Two upright cross plates, 170 mm apart and joined by webs and a floor, hang under a van's frame and hold both front wheels' suspension arms; 800 plates are needed a year, and they live in road spray. From the midline and the road, each hangs from two rails, 180 to 220 mm out with undersides at 530 mm, takes M12 pivot bolts 150 mm out at 170 mm and 190 mm out at 346 mm, and the rear one also takes M10 steering-rack screws 55 mm out at 205 mm; the floor closes the box at 148 mm, the webs rise from 118 mm out at the bottom to 186 mm out at the top, and 40 mm square bumper arms butt on 155 mm out at 448 mm. In hard braking each lower bolt pulls sideways with 7.4 kN.

The arms' pivots meet each end of the box in one plane, and the rack's screws share the rear one, so one flat plate can hold them true to each other straight from the laser. I take 5 mm S355. At a lower bolt 7.4 kN bears on 12 x 5 mm, about 120 MPa, a third of its yield.

The outline follows the loads. It is 440 mm wide at the top, level with the rails' outer faces, so it can be welded under most of their width: the 8 mm corners leave a straight edge under 32 of each rail's 40 mm. Below 330 mm it narrows to 348 mm at the floor, which still leaves 24 mm outside the lower bolts.

The middle does little work, so I cut a 250 x 220 mm window with 40 mm corners, which saves 2.1 kg a plate. Its edges stay inside the webs and 10 mm clear of the bumper arms, and its lower edge at 262 mm leaves a deep band for the rack's screws. Holes are 12.5 mm for M12 and 11 mm for M10. The same plate serves both ends of the box.

CAD program (build123d, mm):

```python
"""Bulkhead, drawn lying flat: X runs across the van from its midline, Y is the height above the road, and Z the thickness."""

from build123d import *

UP = Vector(0, 0, 1)
RAIL_X = 200
RAIL_Z = 530
LOWER_PIVOT = (150, 170)
UPPER_PIVOT = (190, 346)
LOWER_BALL = (385, 170)
STUD_H = 22
KNUCKLE_T = 10
CONE_L = 18
STEER_BALL = (360, 105, LOWER_BALL[1] + 2 * STUD_H + CONE_L)
BOX_FLOOR = 148
RACK_Z = STEER_BALL[2] - STUD_H - KNUCKLE_T / 2


def drill(d, points, z0, z1):
    add([Solid.make_cylinder(d / 2, z1 - z0, Plane((x, y, z0))) for x, y in points], mode=Mode.SUBTRACT)


def plate(corners, t, holes=(), radius=0):
    """Flat on Z = 0; holes are (x, y, diameter)."""
    with BuildPart() as part:
        with BuildSketch() as blank:
            Polygon(*corners, align=None)
            if radius:
                fillet(blank.vertices(), radius)
        extrude(amount=t, dir=UP)
        for d in {h[2] for h in holes}:
            drill(d, [h[:2] for h in holes if h[2] == d], 0, t)
    return part.part


def both_sides(half):
    return half + [(-x, y) for x, y in half[::-1]]


outline = both_sides([(LOWER_PIVOT[0] + 24, BOX_FLOOR), (RAIL_X + 20, 330), (RAIL_X + 20, RAIL_Z)])
holes = [(h * x, z, 12.5) for h in (-1, 1) for x, z in (LOWER_PIVOT, UPPER_PIVOT)] + [(h * 55, RACK_Z, 11) for h in (-1, 1)]
with BuildPart() as part:
    add(plate(outline, 5, holes, 8))
    with BuildSketch():
        with Locations((0, 372)):
            RectangleRounded(250, 220, 40)
    extrude(amount=5, mode=Mode.SUBTRACT)

result = part.part
```
